Wanted: the arm that pulls along the moving end of a drag chain, and carries a few small things besides.

It fixes to the rear face, y = 0, of an upright plate, which has M4 threads at x = ±20, z = 12.5. The chain's end sits on top of the arm at z = 0. It is 36 mm wide, centred on y = 63, with 3.4 mm holes at x = 24, y = 57 and 69.

Also on top is a plug, 30 × 14 mm, centred at x = -18, y = 30, with its M3 foot hole at x = 3, y = 30. A switch flag hangs underneath with M3 threads at x = -23 and -7, y = 19. Its height must be adjustable by 0.8 mm up and down.

Straight below x = 25, y = 19 is a grease nipple, and the gun's nozzle must reach it from above. A tray's walls end at z = -12.5. The chain's share is under 0.5 kg, stopped at up to 150 m/s² in a crash. We make 200 machines a year.

The load is about 0.5 × 150 = 75 N at a 63 mm reach, and it acts in the plane of the arm, so a bent angle will do. I use 3 mm DC01, laser-cut, folded once and zinc plated. At 3 mm it also takes M3 threads for the chain's end and the plug, with no nuts underneath.

The back flange rises 19.5 mm and has two upright slots, 1.6 mm longer than they are wide. Moving the whole bracket sets the flag's height, and the chain doesn't mind 0.8 mm.

The shelf is 66 mm wide. Its right half reaches 82 mm, to the chain's far edge. The left half carries the flag and the plug, which ends at y = 37, so it stops at 39 mm. The underside at z = -3 clears the tray by 9.5 mm.

Two 3.4 mm holes let the flag's screws down from above. A 10 mm hole over the nipple admits the grease gun, so nothing has to come off for greasing.

The part in CadQuery (millimetres):

```python
"""Y chain bracket."""

import cadquery as cq

CLEARANCE = {3: 3.4, 4: 4.5}
HALF = 33
ADAPTER_RADIUS = 4.5
BRACKET_SHEET = 3
FLAG_SETTING = 1.6
Y_BRACKET_REACH, Y_BRACKET_HIGH, Y_BRACKET_SCREW, Y_BRACKET_NOTCH, NOZZLE_HOLE = 82, 19.5, (20, 12.5), (0, 39), 10
Y_FLAG_X = -15
Y_FLAG_SCREW = 19
FLAG_SCREW_X = 8
END_LINK_SCREWS = [(24, 57), (24, 69)]
JUNCTION_SCREW = (3, 30)
GREASE_GUN = (25, 19)

BEND = 2 * BRACKET_SHEET  # outside radius; the inside radius equals the sheet

# the bent sheet
part = (
    cq.Workplane("YZ")
    .moveTo(0, Y_BRACKET_HIGH)
    .lineTo(0, BEND - BRACKET_SHEET)
    .tangentArcPoint((BEND, -BRACKET_SHEET), relative=False)
    .lineTo(Y_BRACKET_REACH, -BRACKET_SHEET)
    .lineTo(Y_BRACKET_REACH, 0)
    .lineTo(BEND, 0)
    .tangentArcPoint((BRACKET_SHEET, BRACKET_SHEET), relative=False)
    .lineTo(BRACKET_SHEET, Y_BRACKET_HIGH)
    .close()
    .extrude(HALF, both=True)
)

notch = (
    cq.Workplane("XY")
    .box(HALF, Y_BRACKET_REACH, BRACKET_SHEET, centered=False)
    .translate((Y_BRACKET_NOTCH[0] - HALF, Y_BRACKET_NOTCH[1], -BRACKET_SHEET))
)
part = part.cut(notch)
part = part.edges("(|Z and >Y) or (|Y and >Z)").fillet(ADAPTER_RADIUS)

# slots set the flag's gap to the switches
x, z = Y_BRACKET_SCREW
part = (
    part.copyWorkplane(cq.Workplane("XZ"))
    .pushPoints([(-x, z), (x, z)])
    .slot2D(FLAG_SETTING + CLEARANCE[4], CLEARANCE[4], 90)
    .cutBlind(-BRACKET_SHEET)
)

# end link and junction, flag, grease gun
part = (
    part.copyWorkplane(cq.Workplane("XY"))
    .pushPoints(END_LINK_SCREWS + [JUNCTION_SCREW])
    .hole(3, BRACKET_SHEET)
    .pushPoints([(Y_FLAG_X - FLAG_SCREW_X, Y_FLAG_SCREW), (Y_FLAG_X + FLAG_SCREW_X, Y_FLAG_SCREW)])
    .hole(CLEARANCE[3], BRACKET_SHEET)
    .pushPoints([GREASE_GUN])
    .hole(NOZZLE_HOLE, BRACKET_SHEET)
)

result = part
```
